We need a fitting that joins two crossing tubes in the frame of a mobile vacuum filter. A level rail passes below and a support arm passes above it at right angles. Both are 22 mm in outside diameter, and their axes are 24 mm apart.

The arm bears down on the rail. At worst it carries half of a full funnel, 175 N, applied 34 mm inboard of the rail's axis. The arm ends 21 mm outboard of that axis, and the fitting must not reach past it.

During assembly the fitting slides along both tubes. It is then locked; a tool can reach the arm from above and the rail from below. It gets splashed with water and wiped with ethanol. Six go into each filter, 3,000 a year.

The fitting has to slide freely on two tubes and then hold both without rocking. Two crossed barrels do that. At 3,000 a year I investment cast them in 304, with the bores cored, so only the screw holes need machining.

Each barrel is 32 mm across and 40 mm long, which keeps its end 1 mm short of the arm's. The bores are 22.4 mm: 0.4 mm of play lets them slide as cast. With the axes 24 mm apart, 1.6 mm of metal is left between the bores, and the arm's load passes straight down through it.

Each tube gets two M5 set screws, 20 mm apart. The arm's 175 × 34 = 6 N m tries to turn the fitting round the rail. With 1,000 N on each screw, friction at the two tips and the wall opposite holds 4 × 0.15 × 1,000 × 11 = 6.6 N m. The wall is 4.8 mm, nearly a full screw diameter of thread, and a 5 mm screw ends flush with the barrel.

The model, in CadQuery:

```python
"""Crossover."""

import cadquery as cq

RAIL_D = 22
SOCKET_PLAY = 0.4
HUB_H = 40
CROSS_D, CROSS_RISE, SET_D, SET_L = 32, 24, 5, 5

SCREW_SPAN = (-10, 10)

drilled = True

lower = cq.Workplane("XZ")
upper = cq.Workplane("YZ", origin=(0, 0, CROSS_RISE))

part = (
    lower.circle(CROSS_D / 2)
    .extrude(HUB_H / 2, both=True)
    .union(upper.circle(CROSS_D / 2).extrude(HUB_H / 2, both=True))
    .edges("not %LINE")
    .fillet(0.8)
)

for plane in (lower, upper):
    part = part.cut(plane.circle((RAIL_D + SOCKET_PLAY) / 2).extrude(HUB_H, both=True))

if drilled:
    upper_taps = (
        cq.Workplane("XY", origin=(0, 0, CROSS_RISE + RAIL_D / 2 - 2))
        .pushPoints([(x, 0) for x in SCREW_SPAN])
        .circle(SET_D / 2)
        .extrude(2 * SET_L)
    )
    lower_taps = (
        cq.Workplane("XY", origin=(0, 0, -RAIL_D / 2 + 2))
        .pushPoints([(0, y) for y in SCREW_SPAN])
        .circle(SET_D / 2)
        .extrude(-2 * SET_L)
    )
    part = part.cut(upper_taps).cut(lower_taps)

result = part
```
